This gear carries and turns the side brush of a robot vacuum. Heights are from the top face of its lower bearing, a bronze bush of 12 mm bore and 4 mm length.

Above, a fixed 2 mm steel pin on the same axis comes down from a boss at +7.4 mm and ends at +4.5 mm. The driver is acetal: 10 teeth, module 0.6, 20 degrees, shift +0.35, 14.7 mm away, from +0.2 to +4.5 mm; ratio 3.9. Over the driver is a wheel of 21.7 mm, its underside at +4.5 mm. The chamber's radius is 12.8 mm.

Below the bush, a felt ring wipes the shaft down to -5.3 mm, and the cover ends at -6.3 mm. The brush has a 5 mm square socket and a 2.5 mm thread-forming screw; its seat ends at -11.3 mm.

Loads: 165 mN m at stall, and 50 N at the lower end in any direction. Hair winds up from below. Moulds have no slides. Make 400,000 a year.

Gear, shaft and brush seat are one acetal moulding, with no joint to work loose. The ratio gives 39 teeth. At stall they carry 165 / 11.7 = 14 N, so I make them 3.5 mm wide, with a dedendum of only 1.25 modules before the shift, for strength.

The hub's 2.12 mm bore turns on the pin. An 11.88 mm journal without draft runs in the bush. A 13.6 mm shoulder rests on the bush and takes the pull on the brush.

The collar goes on past the cover. A deep ring groove separates it from the stem inside, where it traps hair and keeps the collar's wall near 1.3 mm. The stem is 6.6 mm at its root. A 50 N knock bends it with 50 x 12.65 = 632 N mm, or 23 MPa, against about 65 for acetal.

The post is 5 mm square, tapering slightly to enter the socket, with a 2 mm pilot hole 9 mm deep for the screw.

The model, in build123d:

```python
"""Output gear, about its own axis, z upward; the top face of the bush, where the brief's heights start, is at z = -11.2."""

from math import acos, cos, degrees, pi, radians, sin, tan
from build123d import *

def polar(radius, angle, about=(0, 0)):
    return about[0] + radius * cos(radians(angle)), about[1] + radius * sin(radians(angle))


PRESSURE_ANGLE = 20
SLOW_MODULE = 0.6
OUTPUT_TEETH = 39
SHIFT = 0.35  # profile shift, plus on the pinions and minus on the wheels
DEDENDUM, OUTPUT_DEDENDUM = 1.4, 1.25  # in modules; deep roots clear the mate's tips at the closest centres, the output gear's are shallower for strength
WHEEL_THINNING = 0.1
PIN_D, RUNNING_PLAY = 2, 0.12  # the gears' pins, and the play on the diameter of each gear's bearings
GEAR_BORE = PIN_D + RUNNING_PLAY
LEAST_DRAFT = 0.6
PIN_BOSS_Z = -3.8
LEAD_IN, ROOT_R = 0.3, 0.4
THRUST_Z = -11.2  # both gears rest at this level
BUSH_BORE = 12
BUSH_LENGTH = 4
BUSH_Z = THRUST_Z - BUSH_LENGTH
END_PLAY = 0.3
HUB_D, HUB_Z, WEB = 5.8, PIN_BOSS_Z - END_PLAY, 1.4
OUTPUT_Z, OUTPUT_WIDTH, OUTPUT_RIM_R, OUTPUT_BORE_Z = -10.9, 3.5, 9.2, -11
JOURNAL_D, COLLAR_BORE, COLLAR_Z, SHOULDER_D = BUSH_BORE - RUNNING_PLAY, 9.2, -19, 13.6
STEM_D, POST, POST_CORNER, POST_LENGTH, POST_Z = 6.6, 5, 1, 5, -22.5
BRUSH_PILOT_D, BRUSH_PILOT_DEPTH = 2, 9  # for the brush's thread-forming screw of 2.5, which comes with the brush


def level(z):
    return Plane.XY.offset(z)


def edges_at(part, z):
    return part.edges().filter_by(lambda edge: abs(edge.bounding_box().min.Z - z) + abs(edge.bounding_box().max.Z - z) < 1e-3)


def disc(diameter, z, *centres):
    with BuildSketch(level(z)) as sketch:
        with Locations(*centres or [(0, 0)]):
            Circle(diameter / 2)
    return sketch.sketch


def half_section(points, at=(0, 0)):
    """A section of corners (radius, z) or (radius, z, fillet), to be revolved about the upright through at."""
    with BuildSketch(Plane((*at, 0), x_dir=(1, 0, 0), z_dir=(0, -1, 0))) as sketch:
        with BuildLine():
            Polyline([point[:2] for point in points], close=True)
        make_face()
        for r, z, radius in (point for point in points if len(point) == 3):
            fillet(sketch.vertices().sort_by_distance((r, z, 0))[0], radius)
    return sketch.sketch


def hole(diameter, mouth, floor, at=(0, 0), draft=0):
    """The section of a hole with a lead-in; a drafted one has its diameter halfway down."""
    r, way, lean = diameter / 2, 1 if floor > mouth else -1, abs(floor - mouth) / 2 * tan(radians(draft))
    return half_section([(0, mouth), (r + lean + LEAD_IN, mouth), (r + lean, mouth + way * LEAD_IN), (r - lean, floor), (0, floor)], at)


def gear_plan(module, teeth, shift, thinning, z, dedendum=DEDENDUM):
    """Involute teeth with full root radii; the first tooth points along +x."""
    alpha = radians(PRESSURE_ANGLE)
    pitch_r = module * teeth / 2
    base_r, tip_r, root_r = pitch_r * cos(alpha), pitch_r + module * (1 + shift), pitch_r - module * (dedendum - shift)
    foot_r = max(base_r, root_r + 0.3 * module)

    def half_angle(r):
        roll = acos(min(base_r / r, 1))
        return degrees((pi / 2 + 2 * shift * tan(alpha) - thinning / module) / teeth + tan(alpha) - alpha - tan(roll) + roll)

    radii = [foot_r + (tip_r - foot_r) * k / 4 for k in range(5)]
    with BuildSketch(level(z)) as sketch:
        with BuildLine():
            for tooth in range(teeth):
                angle, step = 360 * tooth / teeth, 360 / teeth
                rising = Spline([polar(r, angle - half_angle(r)) for r in radii])
                falling = Spline([polar(r, angle + half_angle(r)) for r in reversed(radii)])
                ThreePointArc(rising @ 1, polar(tip_r, angle), falling @ 0)
                ThreePointArc(falling @ 1, polar(root_r, angle + step / 2), polar(foot_r, angle + step - half_angle(foot_r)))
        make_face()
    return sketch.sketch


def dished(inner_r, outer_r, face, floor):
    """The section of a drafted ring-shaped recess in a wheel."""
    lean = abs(floor - face) * tan(radians(5))
    return half_section([(inner_r, face), (inner_r + lean, floor, ROOT_R), (outer_r - lean, floor, ROOT_R), (outer_r, face)])


top, recess = OUTPUT_Z + OUTPUT_WIDTH, (OUTPUT_WIDTH - WEB) / 2
web_top, web_bottom, post_top, journal_end = top - recess, OUTPUT_Z + recess, POST_Z + POST_LENGTH, BUSH_Z + LEAD_IN
slope = tan(radians(LEAST_DRAFT))
end_r = JOURNAL_D / 2 - (journal_end - COLLAR_Z) * slope
with BuildPart() as gear:
    extrude(gear_plan(SLOW_MODULE, OUTPUT_TEETH, -SHIFT, WHEEL_THINNING, OUTPUT_Z, OUTPUT_DEDENDUM), OUTPUT_WIDTH)
    revolve(dished(HUB_D / 2, OUTPUT_RIM_R, top, web_top), Axis.Z, mode=Mode.SUBTRACT)
    revolve(dished(SHOULDER_D / 2, OUTPUT_RIM_R, OUTPUT_Z, web_bottom), Axis.Z, mode=Mode.SUBTRACT)
    extrude(disc(HUB_D, top), HUB_Z - top, taper=LEAST_DRAFT)
    # Collar: thrust shoulder, a journal without draft, the drafted land for the seal, and a lead-in
    revolve(half_section([(0, OUTPUT_Z), (SHOULDER_D / 2, OUTPUT_Z), (SHOULDER_D / 2, THRUST_Z), (JOURNAL_D / 2, THRUST_Z), (JOURNAL_D / 2, journal_end),
                          (end_r, COLLAR_Z + LEAD_IN), (end_r - LEAD_IN, COLLAR_Z), (0, COLLAR_Z)]), Axis.Z)
    # Ring groove that traps hair between collar and post
    revolve(half_section([(0, COLLAR_Z), (COLLAR_BORE / 2, COLLAR_Z), (COLLAR_BORE / 2 - (web_bottom - COLLAR_Z) * slope, web_bottom, ROOT_R),
                          (STEM_D / 2, web_bottom, ROOT_R), (STEM_D / 2 - (web_bottom - post_top) * slope, post_top), (0, post_top)]), Axis.Z, mode=Mode.SUBTRACT)
    # Square post for the brush's hub, with a pilot hole for its screw
    with BuildSketch(level(post_top)):
        RectangleRounded(POST, POST, POST_CORNER)
    extrude(amount=-POST_LENGTH, taper=LEAST_DRAFT)
    chamfer(edges_at(gear, POST_Z), LEAD_IN)
    revolve(hole(BRUSH_PILOT_D, POST_Z, POST_Z + BRUSH_PILOT_DEPTH, draft=LEAST_DRAFT), Axis.Z, mode=Mode.SUBTRACT)
    # Blind bore for the pin; it runs on past the pin's end to core the hub
    revolve(hole(GEAR_BORE, HUB_Z, OUTPUT_BORE_Z), Axis.Z, mode=Mode.SUBTRACT)

result = gear.part
```
